- This panel closes the rear of a soft bag that hangs on the wearer's belt; 40 a year.
- Datum: centre of the bag's opening, in the plane of the side band's rear edge.
- Side band: sewn cloth, 280 x 204 mm inside, corners 44 mm.
- A sheet-metal chassis inside reaches 13 mm behind the datum plane. Its folded lower edge lies 96 mm below centre and reaches 94 mm to each side. On one side only (+x in the program) a folded side edge lies 131 mm out, from 65 mm below centre to 54 mm above. Both folds have a 4 mm outer radius. The other side ends 94 mm out. Its upper edge is 90 mm above centre.
- Four M3 screw ends stand 3 mm out of the chassis's rear face: two 75 mm from centre toward +x and two 78 mm the other way, one of each pair 84 mm above centre and one 10 mm below.
- Two belt loops are sewn on, 70 mm to each side of centre.
- Load: about 3.8 kg hangs from those loops, jolted at every step.
- The panel lies against the wearer's hip. It may stand out 35 mm behind the datum plane.

A panel that rests on a hip should be soft and have no hard corner, and it must still clear a metal chassis. It is one piece of 1 mm woven fabric, shaped over a form and trimmed, so no joint between panels crosses the area that rubs.

Woven cloth does not stretch smoothly into the corners: laid flat, it has about 105 mm of edge for each corner's 68 mm. Two darts in each corner take up these 37 mm. Laid flat, each is about 18 mm wide at the trimmed edge and runs out where the flat back begins. Their sides curve: at the band's edge only 89 − 68 = 21 mm is spare, so each dart is about 10.5 mm wide there. It narrows to 4 mm at 20 mm from the trimmed edge, and to 1 mm at 30 mm. Straight darts would leave each corner 8 mm short at the seam. The darts are sewn closed before the cloth is shaped, and their surplus is folded flat inside the bag. The program shows each closed dart as a slit 0.2 mm wide, without the surplus.

The panel is a shallow dish, 280 x 204 mm and 34 mm deep. Its first 10 mm is a straight wall that slides inside the side band as seam allowance. From the band's edge it rounds over at 24 mm to a flat back, 24 mm behind the datum plane.

That radius is checked at the chassis's lower fold, the closest point, where 2.4 mm is left. At the same depth, a radius of 30 mm would lay the cloth on the fold.

That gap lasts only while the cloth keeps its drawn shape. The hanging weight pulls it tight from the loops to the side band, onto the lower fold, and the hip presses it toward the chassis, whose lower two screw ends are only 7 mm away and the upper two 5.5 mm. The chassis's designer is therefore asked for 2 mm felt glued round its lower fold and 6 mm firm closed-cell foam over the flat of its rear face, from 90 mm below centre up. The panel leaves room for both: 0.4 mm beyond the felt, and 0.5 mm at the foam's upper and lower edges. The bag must not be used without them. Soft foam, pressed to half its thickness, would let the 3 mm screw ends through to the hip.

The flat middle takes both belt loops. At rest each carries about 3.8 × 9.81 / 2 = 19 N.

CAD program (CadQuery, mm):

```python
"""Bag back. The origin is at the bottom middle of the bag's front, with z up and y toward the wearer; the brief's datum lies at (0, 135, 103)."""

import cadquery as cq

BAG = (282, 160, 206)
BAG_CORNER = 45
BAG_EDGES = (40, 25)
CLOTH = 1
BAG_SEAM = 10
DARTS, DART_SLIT = (22.5, 67.5), 0.2  # degrees round each corner, and the slit that shows a dart sewn closed

BAG_BACK = BAG[1] - BAG_EDGES[1]


def bag_body(inset):
    """The back of the filled bag from the trimmed edge on, so far under its outside."""
    y = BAG_BACK - BAG_SEAM
    return (
        cq.Workplane("XZ", origin=(0, y, BAG[2] / 2))
        .rect(BAG[0] - 2 * inset, BAG[2] - 2 * inset)
        .extrude(-(BAG[1] - inset - y))
        .edges("|Y")
        .fillet(BAG_CORNER - inset)
        .faces(">Y")
        .edges()
        .fillet(BAG_EDGES[1] - inset)
    )


inset = CLOTH
panel = bag_body(inset).cut(bag_body(inset + CLOTH))

# Each dart runs from the trimmed edge to just short of the flat back. Its surplus, folded inside, is not drawn.
dart = (
    cq.Workplane("XY")
    .box(BAG_EDGES[1] - 1, 2 * BAG[1], DART_SLIT, centered=(False, True, True))
    .translate((BAG_CORNER - BAG_EDGES[1] + 1, 0, 0))
)
for k, (a, b) in enumerate([(1, 1), (-1, 1), (-1, -1), (1, -1)]):
    corner = (a * (BAG[0] / 2 - BAG_CORNER), 0, BAG[2] / 2 + b * (BAG[2] / 2 - BAG_CORNER))
    for angle in DARTS:
        panel = panel.cut(dart.rotate((0, 0, 0), (0, 1, 0), -90 * k - angle).translate(corner))

result = panel
```
